One shaft carries an actuator's motor rotor and its worm, at 2,750 rpm and 0.52 N m, with up to 370 N along it. Measured from the motor's mounting face toward the motor's end, it runs in bearings of 10 mm bore from -67 to -59, 15 mm from -7.5 to 3.5 (this one holds it lengthwise) and 10 mm from 96.5 to 105.5; a 22 mm lip seal sits from -15.5 to -10, a 15 mm brake disc with a 4 x 8 mm key from 5.5 to 14.5, and a 14 mm rotor from 25 to 70. The worm meets a 24-tooth wheel of module 1.75, whose axis passes 31 mm away at -39 and whose teeth, shifted outward by 1.14 mm, are hobbed for a single-start right-handed worm of 17.5 mm pitch diameter with 20 degree flanks; the worm must enter through the seal, whose free lip is 21.6 mm wide; the works has no thread grinder, and 3,000 are needed a year.

Cutting the worm on the rotor's own shaft saves a coupling and its length. The steel is 42CrMo4, because the worm and the seal's track are induction hardened to 55 HRC while the rest stays tough.

The worm has a pitch diameter of 17.5 mm and is 21 mm outside, so it passes the seal's lip. The necks beside it are 13 mm, just under its 13.1 mm root, so the form tool runs out freely. After hardening, the flanks are polished instead of ground.

A 22 mm collar is both seal track and shoulder for the middle bearing, which a circlip holds from the other side. From there the shaft only steps down, 15, 14, 13 and 10 mm, so bearing, brake disc and rotor all slide on from the motor's end. Bearing seats are ground 0.01 mm over size and the rotor's 0.04 mm, for a press fit.

CAD program (CadQuery, mm):

```python
"""Worm shaft."""

import math
import cadquery as cq

PRESS_FIT = 0.04
BEARING_FIT = 0.01
KEY_W, KEY_DEPTH = 4, 2.5  # DIN 6885 A
FIXED_BEARING = (15, 35, 11)
TAIL_BEARING = (10, 30, 9)
TIP_BEARING = (10, 26, 8)
MODULE = 1.75
PRESSURE_ANGLE = 20
BACKLASH = 0.15
WORM_PITCH_D = 17.5
WORM_LENGTH = 26
LEAD_ANGLE = math.degrees(math.asin(MODULE / WORM_PITCH_D))
WORM_LEAD = math.pi * MODULE / math.cos(math.radians(LEAD_ANGLE))
WORM_D, WORM_ROOT_D = WORM_PITCH_D + 2 * MODULE, WORM_PITCH_D - 2.5 * MODULE
WORM_ROOT_W = WORM_LEAD / 2 + BACKLASH - 2.5 * MODULE * math.tan(math.radians(PRESSURE_ANGLE))
FLANGE_Y = -39
SEAL = (22, 32, 5.5)
TIP_Y = 20
SHELL_L = 45
SHELL_WALL = 3.5
BAND_L = 20
COVER_Z = SHELL_L + BAND_L
COVER_SEAT_END = 42
STACK_L = 45
STACK_Z = 25
ROTOR_BORE = 14
BRAKE_KEY_L = 8
BRAKE_KEY_Z = 10
WAVE_GAP = 1.5
FIXED_Z = SHELL_WALL - FIXED_BEARING[2]
TAIL_Z = COVER_Z + COVER_SEAT_END - WAVE_GAP - TAIL_BEARING[2]
WORM_Z, TIP_Z = FLANGE_Y, FLANGE_Y - TIP_Y
WORM_NECK_D, COLLAR_Z = 13, -18
SHAFT_FROM, SHAFT_TO = TIP_Z - TIP_BEARING[2], TAIL_Z + TAIL_BEARING[2]
TIP_SEAT_D, FIXED_SEAT_D, TAIL_SEAT_D = (b[0] + BEARING_FIT for b in (TIP_BEARING, FIXED_BEARING, TAIL_BEARING))
ROTOR_SEAT_D = ROTOR_BORE + PRESS_FIT
SHAFT = [(0, SHAFT_FROM), (TIP_SEAT_D, SHAFT_FROM, 0.5), (TIP_SEAT_D, TIP_Z), (WORM_NECK_D, TIP_Z, 0.3),
         (WORM_NECK_D, WORM_Z - WORM_LENGTH / 2), (WORM_D, WORM_Z - WORM_LENGTH / 2, 1.5), (WORM_D, WORM_Z + WORM_LENGTH / 2),
         (WORM_NECK_D, WORM_Z + WORM_LENGTH / 2), (WORM_NECK_D, COLLAR_Z), (SEAL[0], COLLAR_Z, 1), (SEAL[0], FIXED_Z, 1),
         (FIXED_SEAT_D, FIXED_Z), (FIXED_SEAT_D, STACK_Z, 0.1), (ROTOR_SEAT_D, STACK_Z), (ROTOR_SEAT_D, STACK_Z + STACK_L, 0.25),
         (WORM_NECK_D, STACK_Z + STACK_L), (WORM_NECK_D, TAIL_Z, 0.3), (TAIL_SEAT_D, TAIL_Z), (TAIL_SEAT_D, SHAFT_TO, 0.5), (0, SHAFT_TO)]
SHAFT_GROOVE = (14.3, SHELL_WALL, 1.1)  # DIN 471, 15 x 1
CENTRE_D = 4  # 60 degree centre holes


def chamfered(profile):
    """The corners (diameter, z) of a closed profile, with its chamfers worked in."""
    corners = []
    for before, (d, z, *edge), after in zip(profile[-1:] + profile[:-1], profile, profile[1:] + profile[:1]):
        if not edge or not edge[0]:
            corners.append((d, z))
            continue
        for d_next, z_next, *_ in (before, after):
            share = edge[0] / math.hypot((d_next - d) / 2, z_next - z)
            corners.append((d + (d_next - d) * share, z + (z_next - z) * share))
    return corners


def section(profile):
    """The half section of a round piece."""
    return cq.Workplane("XZ").polyline([(d / 2, z) for d, z in chamfered(profile)]).close()


def turned(profile):
    return section(profile).revolve(360, (0, 0, 0), (0, 1, 0))


def ring(bore, d, z, width):
    return turned([(bore, z), (d, z), (d, z + width), (bore, z + width)])


def groove(size, out_to=100):
    """A groove, from its floor to the open side."""
    return ring(size[0], out_to, *size[1:])


def centre_hole():
    return turned([(0, 0), (CENTRE_D, 0), (0, -CENTRE_D / 2 / math.tan(math.radians(30)))])


def thread_turn(root_d, open_d, root_w, angle, lead):
    """One right-handed turn of a thread's groove; it starts on +X with its middle at z = 0."""
    open_w = root_w + abs(open_d - root_d) * math.tan(math.radians(angle / 2))
    flanks = section([(root_d, -root_w / 2), (open_d, -open_w / 2), (open_d, open_w / 2), (root_d, root_w / 2)])
    path = cq.Wire.makeHelix(lead, lead, root_d / 2)
    return flanks.sweep(path, isFrenet=True, transition="transformed")


def keyway(d, z, length):
    """A key's seat on the +X side of a shaft."""
    seat = cq.Plane(origin=(d / 2 - KEY_DEPTH, 0, z), xDir=(0, 0, 1), normal=(1, 0, 0))
    return cq.Workplane(seat).slot2D(length, KEY_W).extrude(KEY_W)


turn = thread_turn(WORM_ROOT_D, WORM_D + 0.4, WORM_ROOT_W, 2 * PRESSURE_ANGLE, WORM_LEAD)
turn = turn.rotate((0, 0, 0), (0, 0, 1), 90)
worm = turned([(0, SHAFT[4][1]), *SHAFT[4:8], (0, SHAFT[7][1])])
for k in range(-4, 4):
    worm = worm.cut(turn.translate((0, 0, WORM_Z + k * WORM_LEAD)), clean=False)

shaft = (
    turned(SHAFT[:5] + SHAFT[7:])
    .cut(groove(SHAFT_GROOVE))
    .cut(keyway(FIXED_BEARING[0], BRAKE_KEY_Z, BRAKE_KEY_L))
    .cut(centre_hole().translate((0, 0, SHAFT_TO)))
    .cut(centre_hole().rotate((0, 0, 0), (1, 0, 0), 180).translate((0, 0, SHAFT_FROM)))
    .union(worm)
)

result = shaft
```
